- People carry a wafer pod by a handle on each side; this is the right one. It takes 110 N upward at the top of the grip.
- Datum: the pod's centre axis and the underside of its rails. x points outward, y to the door, z up.
- Shell wall: at about x 159. Gloved fingers need at least 22 mm behind the grip.
- Two lugs on the wall, with M6 threads along x: faces at x 176, at y 43, z 280 and y −3, z 109. The screws clamp 3 mm and have 14 mm heads.
- Roof: the hoist flange holds down a strap end at x 46.5 to 49, y −29 to 33, top at z 313. The roof below is at about z 305.5.
- Nothing may pass x 230.
- Washed and dried at 70 °C; 50,000 a year.

Two lugs and the roof give three places to hold on to, so one moulding runs from the lower lug up the grip and over the roof. It is conductive PC, injection moulded and drawn sideways.

A solid grip would be over 20 mm thick and would sink. I use a channel with a 3 mm back, a flat web and 18 fins that fill out a hand-sized section 42 mm wide. The fins swell by 4 mm in the middle. The grip's back is at x 184, which leaves about 25 mm for fingers.

The grip leans in an S from one lug's line to the other's. At each end a hollow elbow has a window down to a 3 mm seat, where the screw goes in. The load acts 18 mm outside the lug faces, so its couple pulls a screw with 110 × 18 / 171 = 12 N.

The roof strap is 4 mm thick at its inner end. A curved foot finishes the lower elbow.

CAD program (CadQuery, mm):

```python
"""Right handle."""

from math import cos, pi, sin
import cadquery as cq

DRAFT = 0.7
PLATE = 3  # wall of base, flange, handles and door
RIB = 2.4
DATUM = -2  # plane of the load port pins' feet, below the rails
FLANGE_Z = DATUM + 330
HANDLE_X, GRIP_X, GRIP_W, GRIP_T, GRIP_SWELL, GRIP_FINS, CHANNEL = 164, 194, 42, 20, 4, 18, 15
GRIP_TOP, GRIP_FOOT = (43, 258), (-3, 131)  # y, z
SHOULDER_RISE, FOOT_RISE, ELBOW_W, ELBOW_R, LUG_RISE, LUG_X = 53, 46, 54, 68, 22, 176
ELBOWS = [
    (SHOULDER_RISE, cq.Location((0, *GRIP_TOP))),
    (FOOT_RISE, cq.Location((0, *GRIP_FOOT), (1, 0, 0), 180)),
]
CRESCENT = (40, 22)  # half axes of the curved foot
STRAP_X, STRAP_Y, STRAP_Z, STRAP_T = 46.5, (-29, 33), FLANGE_Z - 15, 4  # the hoist's jaws need 15 under the flange
SCREW = (6, 1, 15)
HEAD_D = 14
LOCK_H = 0.2


def ridge(length):
    """The ridge under a screw's head that locks it."""
    return (
        cq.Workplane("YZ")
        .polyline([(-0.6, 0), (0.6, 0), (0, -LOCK_H)])
        .close()
        .extrude(length / 2, both=True)
    )


def screw_hole(screw=SCREW):
    """A clearance hole, with a star of notches that the head's ridge clicks into."""
    hole = cq.Workplane("XY").circle((screw[0] + 0.6) / 2).extrude(-(PLATE + 1))
    for angle in range(0, 180, 45):
        hole = hole.union(ridge(HEAD_D - 1).rotate((0, 0, 0), (0, 0, 1), angle))
    return hole


def quarter(rise, inset, floor):
    """A quarter round from the grip's end in to the shell."""
    out, half = GRIP_X + GRIP_T / 2 - 2 - inset, ELBOW_W / 2 - inset
    outline = (
        cq.Workplane("XY", origin=(0, 0, -5))
        .polyline([(HANDLE_X, -half), (out, inset - GRIP_W / 2), (out, GRIP_W / 2 - inset), (HANDLE_X, half)])
        .close()
        .extrude(rise + 10)
    )
    return (
        cq.Workplane("XZ")
        .moveTo(HANDLE_X, rise - inset)
        .lineTo(HANDLE_X, floor)
        .lineTo(out, floor + 0.6)
        .radiusArc((HANDLE_X, rise - inset), inset - ELBOW_R)
        .close()
        .extrude(half, both=True)
        .intersect(outline)
    )


def elbow_well(rise, wall):
    """The window in an elbow, at whose bottom the screw sits."""
    window = cq.Sketch().rect(23 + 2 * wall, rise - 20 + 2 * wall).vertices().fillet(2 + wall)
    return (
        cq.Workplane("YZ", origin=(LUG_X + (0 if wall else PLATE), 0, rise / 2))
        .placeSketch(window)
        .extrude(40, taper=-DRAFT)
    )


def elbow_hollow(rise):
    return quarter(rise, STRAP_T - 0.5, 1.5).cut(elbow_well(rise, 2.8))


def elbow(rise):
    out, half = GRIP_X + GRIP_T / 2 + 2, ELBOW_W / 2 + 1
    outline = (
        cq.Workplane("XY", origin=(0, 0, -5))
        .polyline([(HANDLE_X, -half), (out, -GRIP_W / 2 - 3), (out, GRIP_W / 2 + 3), (HANDLE_X, half)])
        .close()
        .extrude(10)
        .edges("|Z")
        .edges(">X")
        .fillet(5)
    )
    collar = (
        cq.Workplane("XZ")
        .polyline([(HANDLE_X, -1), (GRIP_X, -1.5), (out, -1.2), (out, 1.2), (HANDLE_X, 1.8)])
        .close()
        .extrude(half, both=True)
        .intersect(outline)
    )
    hole = screw_hole().rotate((0, 0, 0), (0, 1, 0), 90).translate((LUG_X + PLATE, 0, LUG_RISE))
    return (
        collar.union(quarter(rise, 0, 0))
        .cut(elbow_hollow(rise))
        .cut(elbow_well(rise, 0))
        .cut(hole)
    )


def grip_y(z):
    """The middle of the grip, which swings back in an S."""
    (y0, z0), (y1, z1) = GRIP_FOOT, GRIP_TOP
    t = (z - z0) / (z1 - z0)
    return y0 + (y1 - y0) * (t + (1 - cos(pi * t))) / 3


def grip_band(rows):
    """A band along the grip through rows of x and width."""
    low, high = GRIP_FOOT[1], GRIP_TOP[1]
    heights = [low + (high - low) * k / 6 for k in range(7)]
    wires = []
    for x, width in rows:
        a, b = [[(grip_y(z) + side * width / 2, z) for z in heights] for side in (1, -1)]
        wires.append(
            cq.Workplane("YZ", origin=(x, 0, 0))
            .spline(a)
            .lineTo(*b[-1])
            .spline(b[::-1])
            .close()
            .val()
        )
    return cq.Workplane(obj=cq.Solid.makeLoft(wires, True))


def grip_fin(k):
    """One of the fins that fill out the grip, which swells outward in the middle and leaves the fingers 25 behind it."""
    t = k / (GRIP_FINS + 1)
    z, swell = GRIP_FOOT[1] + t * (GRIP_TOP[1] - GRIP_FOOT[1]), GRIP_SWELL * sin(pi * t)
    half = GRIP_T / 2 + swell
    outline = (
        cq.Workplane("XY")
        .box(GRIP_T + swell, GRIP_W, 4)
        .edges("|Z")
        .fillet(8)
        .translate((swell / 2 + 0.1, 0, 0))
    )
    return (
        cq.Workplane("XZ")
        .polyline([(0, -1.2), (half + 1, -1), (half + 1, 1), (0, 1.2), (-half - 1, 1), (-half - 1, -1)])
        .close()
        .extrude(GRIP_W, both=True)
        .intersect(outline)
        .translate((GRIP_X, grip_y(z), z))
    )


def make_handle_right():
    inner, outer, top = GRIP_X - GRIP_T / 2, GRIP_X + GRIP_T / 2, GRIP_TOP[1] + SHOULDER_RISE
    strap_outline = (
        cq.Workplane("XY")
        .polyline([
            (STRAP_X, STRAP_Y[0]),
            (HANDLE_X, GRIP_TOP[0] - ELBOW_W / 2),
            (HANDLE_X, GRIP_TOP[0] + ELBOW_W / 2),
            (STRAP_X, STRAP_Y[1]),
        ])
        .close()
        .extrude(FLANGE_Z)
    )
    strap = (
        cq.Workplane("XZ")
        .polyline([
            (STRAP_X, STRAP_Z),
            (STRAP_X, STRAP_Z - STRAP_T),
            (HANDLE_X, top - STRAP_T + 0.5),
            (HANDLE_X, top),
        ])
        .close()
        .extrude(100, both=True)
        .intersect(strap_outline)
    )

    part = grip_band([(inner, CHANNEL + 5), (GRIP_X, CHANNEL + 5.8), (outer - 0.1, CHANNEL + 5)])
    part = part.union(
        grip_band([(GRIP_X - RIB / 2, GRIP_W + 0.4), (GRIP_X, GRIP_W + 0.6), (GRIP_X + RIB / 2, GRIP_W + 0.4)])
    )
    for k in range(GRIP_FINS):
        part = part.union(grip_fin(k + 1))
    part = part.cut(grip_band([(inner + PLATE, CHANNEL - 0.4), (outer + GRIP_SWELL + 1, CHANNEL + 0.6)]))

    part = part.union(strap)
    for rise, place in ELBOWS:
        part = part.union(cq.Workplane(obj=elbow(rise).val().moved(place)))

    # curved foot
    foot_plane = cq.Workplane("YZ", origin=(HANDLE_X, GRIP_FOOT[0], GRIP_FOOT[1] - FOOT_RISE))
    above = (
        cq.Workplane(foot_plane.plane)
        .center(0, 2 + CRESCENT[1] / 2)
        .rect(2 * CRESCENT[0], CRESCENT[1])
        .extrude(PLATE)
    )
    foot = cq.Workplane(foot_plane.plane).ellipse(*CRESCENT).extrude(PLATE).cut(above)
    return part.union(foot)


result = make_handle_right()
```
